Design the column of a probe arm. Datum: swivel axis; y rearward, z up from the bench, mm.

It turns on a post, 7 across to z 19, 6.5 from z 20.5 to 66, with a 1 mm rubber ring in a 5.2 groove at z 61. On a plate at z 9 a collar, 13 across, ends at z 15; its lug points right: radius 9.3, 5 wide, underside z 11.8. It drops on only when turned 90 degrees clockwise, and is held down elsewhere. Its sides, 28 apart, meet a stop peg.

At (31, 151) an M4 screw clamps a link's hub, 22 wide, with 70 N; its teeth stop 7.5 ahead of that pivot, 17.5 below. A second link's 2.5 pin is at (19.7, 141.7). Covers with a 22.3 snap bore close both ends.

Two 2.5 cables run down it. 8 N presses down, 163 ahead. 6,000 yearly.

The column is a channel 28 mm wide, open to the rear, with a 2.5 mm front wall. That shape hides the cables and lets one mould core form the inside, so ABS moulding suits it. Slides form the cheeks, the sole and the bearings.

Two short bearings fit the post, bored 7.2 and 6.7 mm, 44.5 mm apart. The load presses 8 x 163 / 44.5 = 29 N on each. The upper bore leaves 0.75 mm for the 1 mm ring, a quarter of squeeze, for drag.

The column rests on the collar. Its 2 mm sole turns 0.5 mm below the lug, and a 5.6 mm notch lets the lug pass at one angle.

At the top, 3 mm cheeks stand 22 mm apart and flex enough to clamp the hub. One holds the nut in a hexagon. Shoulders between them stop the hub's teeth, and low rings with 0.3 mm barbs take the covers. Fingers in a window hold the cables.

The part in CadQuery (millimetres):

```python
"""Upright."""

from math import cos, radians, sin, tan
import cadquery as cq

WALL = 2.5
PLAY = 0.3
PLATE_H = 9
POST_D = 7
POST_TIP_D = 6.5
POST_TOP = 66
POST_PLAY = 0.2
COLLAR_D = 13
COLLAR_TOP = 15
LOW_BEARING, TOP_BEARING = (COLLAR_TOP, 18.5), (57.5, 65)
SOLE_Z = PLATE_H + PLAY
SOLE_T = 2
LUG_R = 9.3
LUG_W = 5
SWING = (-90, 150)
UPRIGHT_W, CHEEK_T, HUB_R = 28, 3, 13
ELBOW = (31, 151)
UPRIGHT_FRONT = [(-16, SOLE_Z), (-5, 72), (15.1, 137)]
UPRIGHT_REAR = [(4, SOLE_Z), (12, 72), (33.6, 137)]
CABLE_WINDOW, CABLE_WINDOW_Z, FINGER_Y = (17, 22), 80, 11
LINK_HUB_R = 10
STOP_Y = -7.5
STOP_W = 3
ELBOW_SEAT = UPRIGHT_W / 2 - 1.3
RING_R, RING_H, BARB, BARB_W, BARB_Z, BARB_RAMP = 11.1, 3, 0.3, 7, 1, 30  # each cover snaps over two barbs, ramped so that it pulls off again
OFFSET = (-11.3, -9.3)  # from each pivot of the upper link to that of the levelling link
PIN_FIT = 2.48
SCREW_RUN = 4.2


def slope(angle):
    return tan(radians(angle))


def cross_hole(y, z, d):
    return cq.Workplane("YZ", origin=(-UPRIGHT_W, y, z)).circle(d / 2).extrude(2 * UPRIGHT_W)


def hexagon(r):
    """Corners of a hexagon, r from its centre to a flat, with a corner on x."""
    corner = r / cos(radians(30))
    return [(corner * cos(radians(a)), corner * sin(radians(a))) for a in range(0, 360, 60)]


def drafted(x, z, width, height, y0, y1, taper=0.6):
    """A block centred on (x, z), width by height at y0 and narrowing towards y1."""
    d = 2 * abs(y1 - y0) * slope(taper)
    return (
        cq.Workplane("XZ", origin=(x, y0, z))
        .rect(width, height)
        .workplane(offset=y0 - y1)
        .rect(width - d, height - d)
        .loft(ruled=True)
    )


def turned(*profile):
    """A solid of revolution about z, from (radius, z) corners."""
    return cq.Workplane("XZ").polyline(profile).close().revolve(360, (0, 0, 0), (0, 1, 0))


def shelf(z0, z1, width, r):
    """A wall across the upright's channel, round behind the post."""
    outline = (
        cq.Workplane("XY")
        .center(0, -10)
        .rect(width + 1, 20)
        .extrude(z1 + 1)
        .union(cq.Workplane("XY").circle(r).extrude(z1 + 1))
    )
    return drafted(0, (z0 + z1) / 2, width + 0.4, z1 - z0 + 0.4, -20, 15).intersect(outline)


def upright_room():
    """The channel, open to the rear and between the cheeks."""
    inner = [(y + WALL, z) for y, z in UPRIGHT_FRONT]
    top, front, rear = inner[-1][1], ELBOW[0] - 22, ELBOW[0] + 33
    width = UPRIGHT_W - 2 * CHEEK_T + 2 * (rear - ELBOW[0] + LINK_HUB_R) * slope(0.6)
    room = (
        cq.Workplane("YZ", origin=(-UPRIGHT_W, 0, 0))
        .moveTo(*inner[0])
        .threePointArc(inner[1], inner[2])
        .lineTo(front, top)
        .lineTo(front, 180)
        .lineTo(rear, 180)
        .lineTo(rear, SOLE_Z)
        .close()
        .extrude(2 * UPRIGHT_W)
        .intersect(drafted(0, 100, width, 200, rear, rear - 85))
    )
    for x in (-UPRIGHT_W / 2 + CHEEK_T, UPRIGHT_W / 2 - CHEEK_T):  # shoulders
        room = room.cut(drafted(x, top - 2, 2 * STOP_W, 4, UPRIGHT_FRONT[-1][0], ELBOW[0] + STOP_Y))
    return room


def post_room():
    """Round the collar, with the notch for its lug, then the two bearings with their lead-ins."""
    collar, low, top = COLLAR_D / 2 + PLAY, (POST_D + POST_PLAY) / 2, (POST_TIP_D + POST_PLAY) / 2
    notch = (
        cq.Workplane("XY")
        .center(LUG_R, 0)
        .rect(2 * LUG_R, LUG_W + 2 * PLAY)
        .extrude(SOLE_Z + SOLE_T + 1)
        .rotate((0, 0, 0), (0, 0, 1), -SWING[0])
    )
    return turned((0, 0), (collar, 0), (collar, LOW_BEARING[0]), (low + 0.5, LOW_BEARING[0]), (low, LOW_BEARING[0] + 0.5),
                  (low, TOP_BEARING[0]), (top, TOP_BEARING[0] + 1.5), (top, POST_TOP), (0, POST_TOP)).union(notch)


def upright_window():
    return drafted(0, CABLE_WINDOW_Z, *CABLE_WINDOW, FINGER_Y, FINGER_Y - 25, taper=-1)


def cover_ring():
    r, crest = RING_R, BARB_Z + BARB / slope(BARB_RAMP)
    barbs = turned((r - 1, BARB_Z), (r, BARB_Z), (r + BARB, crest), (r + BARB, crest + 0.3), (r - 0.1, RING_H), (r - 1, RING_H))
    barbs = barbs.intersect(cq.Workplane("XY").box(3 * r, BARB_W, RING_H, centered=(True, True, False)))
    return turned((r - 1.6, 0), (r, 0), (r, crest), (r - 0.1, RING_H), (r - 1.5, RING_H)).union(barbs)


half, (ey, ez) = UPRIGHT_W / 2, ELBOW
room = upright_room()

body = (
    cq.Workplane("YZ", origin=(-half, 0, 0))
    .moveTo(*UPRIGHT_FRONT[0])
    .threePointArc(UPRIGHT_FRONT[1], UPRIGHT_FRONT[2])
    .lineTo(ey - HUB_R + 1.5, ez + 4)
    .lineTo(ey + 8, ez - 3)
    .lineTo(*UPRIGHT_REAR[2])
    .threePointArc(UPRIGHT_REAR[1], UPRIGHT_REAR[0])
    .close()
    .extrude(UPRIGHT_W)
    .union(cq.Workplane("YZ", origin=(-half, ey, ez)).circle(HUB_R).extrude(UPRIGHT_W))
)
body = body.faces("|X").edges().filter(lambda e: e.Center().z > PLATE_H + 1).chamfer(0.7)
body = body.cut(room)

finger_x = 1.3 + (half - 2.8) / 2
for x in (-finger_x, finger_x):  # fingers that hold the cables
    body = body.union(drafted(x, CABLE_WINDOW_Z, half - 2.8, 3, -1, FINGER_Y + WALL))
body = body.cut(upright_window())

for wall in (shelf(SOLE_Z - 1, SOLE_Z + SOLE_T, UPRIGHT_W, LUG_R + 0.7), shelf(LOW_BEARING[0] - 0.2, LOW_BEARING[1], UPRIGHT_W, POST_D / 2 + 3.5),
             shelf(*TOP_BEARING, POST_TIP_D + 2 * WALL, POST_TIP_D / 2 + WALL)):  # sole and bearings
    body = body.union(wall.intersect(room))
body = body.cut(post_room())

depth = RING_H + 2
spread = depth * slope(0.5)
for side in (-1, 1):  # seats of nut and screw
    cheek = cq.Plane(origin=(side * half, ey, ez), xDir=(0, 1, 0), normal=(side, 0, 0))
    body = body.union(cq.Workplane(obj=cover_ring().val().moved(cq.Location(cheek))))
    seat = cq.Workplane("YZ", origin=(side * ELBOW_SEAT, ey, ez))
    if side < 0:
        boss = (
            cq.Workplane(cheek)
            .circle(5.8)
            .workplane(offset=RING_H)
            .circle(5.8 - RING_H * slope(1))
            .loft(ruled=True)
        )
        body = body.union(boss)
        seat = (
            seat.polyline(hexagon(3.6))
            .close()
            .workplane(offset=-depth)
            .polyline(hexagon(3.6 + spread))
            .close()
            .loft(ruled=True)
        )
    else:
        seat = seat.circle(4.8).workplane(offset=depth).circle(4.8 + spread).loft(ruled=True)
    body = body.cut(seat)

body = body.cut(cross_hole(ey, ez, SCREW_RUN))
body = body.cut(cross_hole(ey + OFFSET[0], ez + OFFSET[1], PIN_FIT))

result = body
```
